- End plate of the sliding forearm of an underwater manipulator. It joins slide, claw and extension ram.
- Datum: the forearm's axis, with x toward the ram.
- Behind: a 50 × 50 mm stainless tube. In it sits the claw's cylinder, with four M4 threads on a 34 mm circle at 45° and a 12 mm rod that passes forward.
- In front: two claw cheeks, 8 mm thick and 48 mm wide, at x = ±20.4 to ±28.4 mm.
- Ram: an M10 stud at x = 61 mm, with a nut in front. It pushes with 3.4 kN at most.
- When the claw shuts, its cylinder presses forward on the plate with 1.7 kN.
- Sea water to 250 m.
- Yearly need: 2.

The ram pushes beside the slide, not in line with it, so this plate is a short bracket. From the stud to the tube's wall the lever is 61 − 25 = 36 mm. In 10 mm plate, 72 mm wide there, the stress is 3,400 × 36 / (72 × 10² / 6) = 102 MPa, half of what 316 yields at.

Stainless goes with the tube and cheeks that are welded to it. All its features are flat, so it is cut from plate with its holes in one go.

The main field is 66 mm by 72 mm, which leaves a ledge round the tube for the weld. Toward the ram it narrows to a rounded ear. The middle hole is 12.5 mm and clears the rod. The four small ones are 4.5 mm: M4 screws are enough, since the claw's force presses the cylinder onto the plate. The stud has an 11 mm hole, so it can line itself up.

CAD program (CadQuery, mm):

```python
"""Wrist plate."""

import cadquery as cq

CLEARANCE = {3: 3.4, 4: 4.5, 5: 5.5, 6: 6.6, 8: 9, 10: 11, 12: 13.5, 16: 17.5}
LINK = (100, 70)

EXTENSION_AT = LINK[1] / 2 + 26
thickness = 10

plate = (
    cq.Workplane("XY")
    .polyline([
        (-33, -36),
        (33, -36),
        (EXTENSION_AT + 18, -30),
        (EXTENSION_AT + 18, 30),
        (33, 36),
        (-33, 36),
    ])
    .close()
    .extrude(thickness)
    .edges("|Z and (not >X)")
    .fillet(8)
    .edges("|Z and >X")
    .fillet(14)
)

result = (
    plate
    .faces(">Z").workplane(origin=(0, 0, thickness))
    .hole(12.5)
    .faces(">Z").workplane(origin=(0, 0, thickness))
    .polarArray(17, 45, 360, 4)
    .hole(CLEARANCE[4])
    .faces(">Z").workplane(origin=(EXTENSION_AT, 0, thickness))
    .hole(CLEARANCE[10])
)
```
